Between dives, a fish-shaped drone of 46 kg rests on a stand with two upright plates, joined by rods. This is the aft one.

The drone's long axis is the datum: y across, z up.

- The deck is at z = -265, and may be uneven or wet.
- The plate stands under the body from x = 16 to 28. The body is fullest at x = 28: half width 134 and bottom at z = -156, close to |y/134|^2.5 + |z/156|^2.5 = 1.
- Its surface is stretched fabric, which must not be cut or stained.
- Four M10 rods pass at y = ±145, z = -64 and y = ±106, z = -176.
- The drone is lifted straight up, and must not roll out sideways.
- Shocks reach 5 g; assume the whole weight on this plate.
- Salt water and sun. 10 a year.

A flat profile does this job, so the plate is cut from 12 mm polypropylene sheet. It must be a black, UV-stabilised grade, as plain polypropylene turns brittle in the sun. It doesn't rust, needs no coating and is kind to fabric.

The saddle copies the body's outline at its fuller face, x = 28, in arcs that stay within 0.2 mm of it. Cut to the other face, the plate's edge would pinch the skin. Its arms rise to z = -21, just below the body's widest line. They hold the drone against rolling and still let it lift straight out. Left sharp, the saddle's edges on both faces and the arms' inner tips could cut the fabric. So the tips have a radius of 4 mm, and a rounding cutter then runs right round the outline on both faces and leaves a radius of 2 mm.

The plate is 328 mm wide, which leaves 13.5 mm of material outside the upper rod holes, and about 11 mm between them and the saddle. These are 11 mm, for M10. Below, a 22 mm high relief leaves two feet, each 69 mm wide, so the stand rocks less on an uneven deck.

At 5 g the whole drone presses with 46.4 x 9.81 x 5 = 2.3 kN. The rounded edges leave 8 mm of the feet's thickness flat, and the rounded corners 63 mm of each foot's width. On both feet, 2 x 63 x 8 mm, that is 2.3 MPa. About 87 mm of plate remain under the keel.

CAD program (CadQuery, mm):

```python
"""Aft cradle plate."""

import math
import cadquery as cq

AXIS_Z = 265  # the body's axis above the cradle's feet
BODY = [  # half widths are those that displace the vehicle's mass
    (-614, 31, -31, 31, 0, 2.0, 2.0, 0),
    (-605, 36, -39, 39, 0, 2.2, 2.2, 0),
    (-585, 40, -45, 45, 0, 2.4, 2.4, 0),
    (-545, 41, -47, 47, 0, 2.4, 2.4, 0),
    (-520, 43, -51, 50, 0, 2.3, 2.3, 0),
    (-475, 50, -62, 56, 0, 2.3, 2.2, 0),
    (-435, 62, -84, 63, -4, 2.3, 2.2, 0),
    (-375, 71, -88, 72, -4, 2.3, 2.2, 0),
    (-335, 79, -97, 79, -5, 2.3, 2.2, 0),
    (-190, 106, -126, 109, -5, 2.3, 2.2, 0),
    (-105, 120, -146, 127, -5, 2.4, 2.3, 0),
    (-50, 128, -154, 136, -4, 2.5, 2.4, 0),
    (40, 134, -156, 146, 0, 2.8, 2.5, 0),
    (180, 134, -156, 149, 0, 3.0, 2.5, 0),
    (235, 134, -154, 151, 0, 3.0, 2.5, 0),
    (284, 134, -152, 158, 0, 2.9, 2.5, 0),
    (360, 131, -143, 148, 0, 3.0, 2.5, 0),
    (440, 123, -128, 137, 0, 2.9, 2.5, 0),
    (520, 112, -118, 125, 0, 2.6, 2.5, 0),
    (565, 107, -117, 115, 2, 2.3, 2.5, 5),
    (610, 102, -116, 104, 4, 2.1, 2.5, 18),
    (640, 97, -108, 95, 6, 2.0, 2.3, 23),
    (662, 90, -77, 87, 8, 2.0, 2.0, 22),
    (685, 81, -53, 78, 11, 2.0, 1.9, 18),
    (725, 58, -26, 61, 16, 2.0, 1.9, 10),
    (760, 31, -3, 44, 21, 2.0, 2.0, 2),
    (774, 16, 9, 35, 22, 2.0, 2.0, 0),
    (780, 4, 18, 26, 22, 2.0, 2.0, 0),
]
CLEAR = {3: 3.4, 4: 4.5, 5: 5.5, 6: 6.6, 10: 11}
CRADLE_X, CRADLE_T, CRADLE_HALF, CRADLE_TOP = 22, 12, 164, -21
CRADLE_RODS = [(y * s, z) for y, z in ((145, -64), (106, -176)) for s in (-1, 1)]
CRADLE_ROD_D = 10
CRADLE_TIP_R, CRADLE_EDGE_R = 4, 2  # the arms' inner tips, and the outline's edges on both faces: sharp ones would cut the fabric


def between(rows, x):
    """The row at x, on curves that pass through the given rows and never overshoot them."""
    k = min(max(sum(r[0] <= x for r in rows) - 1, 0), len(rows) - 2)

    def rate(i):
        return [(b - a) / (rows[i + 1][0] - rows[i][0]) for a, b in zip(rows[i], rows[i + 1])]

    def slope(i):
        return [2 * p * q / (p + q) if p * q > 0 else 0 for p, q in zip(rate(max(i - 1, 0)), rate(min(i, len(rows) - 2)))]

    h = rows[k + 1][0] - rows[k][0]
    t = (x - rows[k][0]) / h
    return [(1 + 2 * t) * (1 - t) ** 2 * a + t * (1 - t) ** 2 * h * p + t * t * (3 - 2 * t) * b + t * t * (t - 1) * h * q
            for a, b, p, q in zip(rows[k], rows[k + 1], slope(k), slope(k + 1))][1:]


def on_skin(x, turn):
    """A point of the port side; turn runs from -pi/2 at the keel to pi/2 on the back."""
    half, keel, back, mid, above, below, chine = between(BODY, x)
    c, s = math.cos(turn), math.sin(turn)
    n, high = (above, back - mid) if s > 0 else (below, mid - keel)
    r = (abs(c) ** n + abs(s) ** n) ** (-1 / n)
    return cq.Vector(x, (half - chine) * r * c + chine * c / (1 + (s / 0.3) ** 2), mid + high * r * s)


def saddle(x):
    """The body's lower outline, closed at the widest line, in tangent arcs, whose edges round more surely than a spline's."""
    port = [on_skin(x, math.pi / 2 * (k / 8 - 1)) for k in range(9)]
    starboard = [cq.Vector(p.x, -p.y, p.z) for p in port]
    keel = cq.Edge.makeThreePointArc(starboard[1], port[0], port[1])
    edges = [keel]
    for points, way in ((port, keel.tangentAt(1)), (starboard, keel.tangentAt(0) * -1)):
        for a, b in zip(points[1:], points[2:]):
            edges.append(cq.Edge.makeTangentArc(a, way, b))
            way = edges[-1].tangentAt(1)
    edges.append(cq.Edge.makeLine(port[-1], starboard[-1]))
    return cq.Wire.assembleEdges(edges)


# The saddle follows the skin at the plate's fuller face.
body = cq.Workplane("YZ").add(saddle(CRADLE_X + CRADLE_T / 2)).toPending().extrude(-CRADLE_T)

plate = (
    cq.Workplane("YZ", origin=(CRADLE_X - CRADLE_T / 2, 0, 0))
    .polyline([(-CRADLE_HALF, -AXIS_Z), (-95, -AXIS_Z), (-80, 22 - AXIS_Z), (80, 22 - AXIS_Z), (95, -AXIS_Z),
               (CRADLE_HALF, -AXIS_Z), (CRADLE_HALF, CRADLE_TOP), (-CRADLE_HALF, CRADLE_TOP)])
    .close()
    .extrude(CRADLE_T)
    .edges("|X").edges(">>Z[-2]").fillet(10)
    .edges("|X and <Z").fillet(4)
    .edges("|X and >Z").fillet(14)
    .cut(body)
)

# the inner two of the arms' four top corners
tips = cq.selectors.BoxSelector((0, -140, CRADLE_TOP - 1), (50, 140, CRADLE_TOP + 1))
plate = plate.edges("|X").edges(tips).fillet(CRADLE_TIP_R)

plate = plate.faces("|X").edges().fillet(CRADLE_EDGE_R)

result = (
    plate.faces(">X").workplane(origin=(0, 0, 0))
    .pushPoints(CRADLE_RODS)
    .hole(CLEAR[CRADLE_ROD_D])
)
```
